The sheet cover of a plasma unit must not lie on the hot gas inlet plate below it. One of these parts goes under each of two rows of screws and lifting eyes.

Datum: middle of the row, on the plate's top.

- Inlet plate: 220 mm long, its edge 8.8 mm outside the row. By estimate it reaches 80 °C, still to be tested.
- Cover: its inner face is to lie 2 mm above the plate. Its round gas opening comes within 11.4 mm of the row.
- Two 1/4-20 lifting eyes, 200.2 mm apart, and two M3 cover screws, 112 mm apart, pass through into the plate.
- The eyes lift 25 kg. Their pull goes into the plate's threads; this part is only pressed.
- It should pass as little heat as possible to the cover, which people can touch.
- 2,000 a year.

This strip has to carry screw pressure at 80 °C and still keep heat from the cover. G10 laminate does both. With 0.3 W/mK, a strip of about 3,400 mm² and 2 mm thickness passes 0.5 W per kelvin; in aluminium it would pass several hundred times as much. It is routed from 2 mm sheet with a carbide cutter and dust extraction, so the sheet itself sets the air gap. A laser would char the epoxy and give off harmful fumes.

The strip is 220 × 16 mm. At this width it stays 0.8 mm inside the plate's edge and more than 3 mm from the cover's gas opening, where it would be seen. Its length is the plate's, which leaves 6 mm of material outside each eye.

The holes are 7.5 mm for the eyes and 4.5 mm for the M3 screws. Both are loose, because the threads in the plate place the screws and the strip only has to lie under them.

The model, in build123d:

```python
"""Cover spacer. Holds the cover off the inlet plate, under a row of screws and lifting eyes."""

from collections import namedtuple
from build123d import *

Thread = namedtuple("Thread", "d pitch core clear")
M4 = Thread(4, 0.7, 3.3, 4.5)
UNC_QUARTER = Thread(6.35, 1.27, 5.1, 7.5)  # 1/4-20
DOWN = (Align.CENTER, Align.CENTER, Align.MAX)
SIDES = (-1, 1)
T = 2
TOP_PITCH = 112
EYE_PITCH = 200.2
PLATE_R = 6
INLET_PLATE = (220, 124)
COVER_SPACER = (INLET_PLATE[0], 16)


def bore(places, d, depth):
    with Locations(*places):
        Cylinder(d / 2, depth, align=DOWN, mode=Mode.SUBTRACT)


def slab(size, radius, low, high):
    with BuildPart() as part:
        with BuildSketch(Plane.XY.offset(low)):
            RectangleRounded(*size, radius)
        extrude(amount=high - low)
    return part.part


with BuildPart() as strip:
    add(slab(COVER_SPACER, PLATE_R, 0, T))
    for pitch, thread in ((EYE_PITCH, UNC_QUARTER), (TOP_PITCH, M4)):
        bore([(s * pitch / 2, 0, T) for s in SIDES], thread.clear, T)

result = strip.part
```
